The runner gripper of a take-out robot has two crossed steel jaws, together 12 mm thick, that swing on one 6 mm pin. Its housing hangs under a 36 mm square air cylinder with four M4 screws on a 22 mm square. All heights go down from the cylinder's face. The jaws' pin is at 77 mm. A yoke of 13 x 19 mm on the cylinder's rod works the jaws; with the jaws shut its top is at 2 mm and its 6 mm cross pin at 35 mm, and it moves 25 mm down to open them. The housing goes on after the yoke, and the yoke's pin after that. The jaws press with 240 N at their tips. Customers will want to screw a small sensor to one side. 300 a year.

The housing is a fork: solid at the top for the cylinder's screws, open below for the jaws. I saw it from 36 mm square 6061-T6 bar, 85 mm long, then bore and slot it.

A 20 mm slot lets the jaws swing out on both sides. It ends 12 mm under the cylinder's face, which leaves room for M4 threads 9 mm deep. The yoke measures 23 mm across its corners, so a 24 mm bore down the middle lets it pass through the roof and travel between the cheeks. These are still 6 mm thick at their thinnest.

The jaws' pin is pressed into 5.98 mm reamed holes through both cheeks, 8 mm from the lower end. An 8 mm hole at 35 mm lets the yoke's pin in after assembly. One cheek has six M3 threads for the sensor.

The part in FreeCAD (millimetres):

```python
"""Gripper body. z points up, and the cylinder's face is at z = 224."""

import math
import FreeCAD as App
import Part
from FreeCAD import Vector


def grid(firsts, seconds):
    return [(a, b) for a in firsts for b in seconds]


def pair(half, middle=0):
    return (middle - half, middle + half)


def square(half):
    return grid(pair(half), pair(half))


PITCH = {3: 0.5, 4: 0.7, 5: 0.8, 6: 1, 8: 1.25, 10: 1.5, 12: 1.75}
DOWEL_SEAT = {4: 3.98, 6: 5.98, 8: 7.98}  # reamed, for ISO 2338 m6
GRIP_CYLINDER = {"side": 36, "long": 62, "holes": 11}
NECK_Z = 286
GRIPPER_Z, GRIPPER_SLOT, GRIPPER_ROOF = (139, NECK_Z - GRIP_CYLINDER["long"]), 20, 212
JAW_PIVOT_Z = 147
JAW_CAM = 42
GRIPPER_TAPS = grid(pair(9), (JAW_PIVOT_Z, 180, 207))
ALONG = {"X": Vector(1, 0, 0), "Y": Vector(0, 1, 0), "Z": Vector(0, 0, 1)}


def spot(axis, place, at):
    a, b = place
    return Vector(*{"X": (at, a, b), "Y": (a, at, b), "Z": (a, b, at)}[axis])


def holes(shape, axis, places, d, span):
    length = abs(span[1] - span[0])
    return shape.cut([Part.makeCylinder(d / 2, length, spot(axis, p, min(span)), ALONG[axis]) for p in places])


def blind_taps(shape, axis, places, screw, face, depth, pitch=None):
    """Threads from the face, as deep as the signed depth, with the tap drill's run beyond."""
    pitch = pitch or PITCH[screw]
    shape = holes(shape, axis, places, screw, (face, face + depth))
    return holes(shape, axis, places, screw - pitch, (face, face + depth + math.copysign(3 * pitch, depth)))


half, (bottom, top) = GRIP_CYLINDER["side"] / 2, GRIPPER_Z
body = Part.makeBox(2 * half, 2 * half, top - bottom, Vector(-half, -half, bottom))

slot = Part.makeBox(2 * half, GRIPPER_SLOT, GRIPPER_ROOF - (bottom - 20), Vector(-half, -GRIPPER_SLOT / 2, bottom - 20))
slot = slot.makeFillet(6, [e for e in slot.Edges if e.BoundBox.XLength > half])
body = body.cut(slot)

body = holes(body, "Z", [(0, 0)], 24, (bottom, top))
body = holes(body, "Y", [(0, JAW_PIVOT_Z)], DOWEL_SEAT[6], pair(half))
body = holes(body, "Y", [(0, JAW_PIVOT_Z + JAW_CAM)], 8, pair(half))  # the yoke's pin goes in here
body = holes(body, "Y", GRIPPER_TAPS, 3, (-half, 0))
body = blind_taps(body, "Z", square(GRIP_CYLINDER["holes"]), 4, top, -9)

result = body.removeSplitter()
Part.show(result)
```
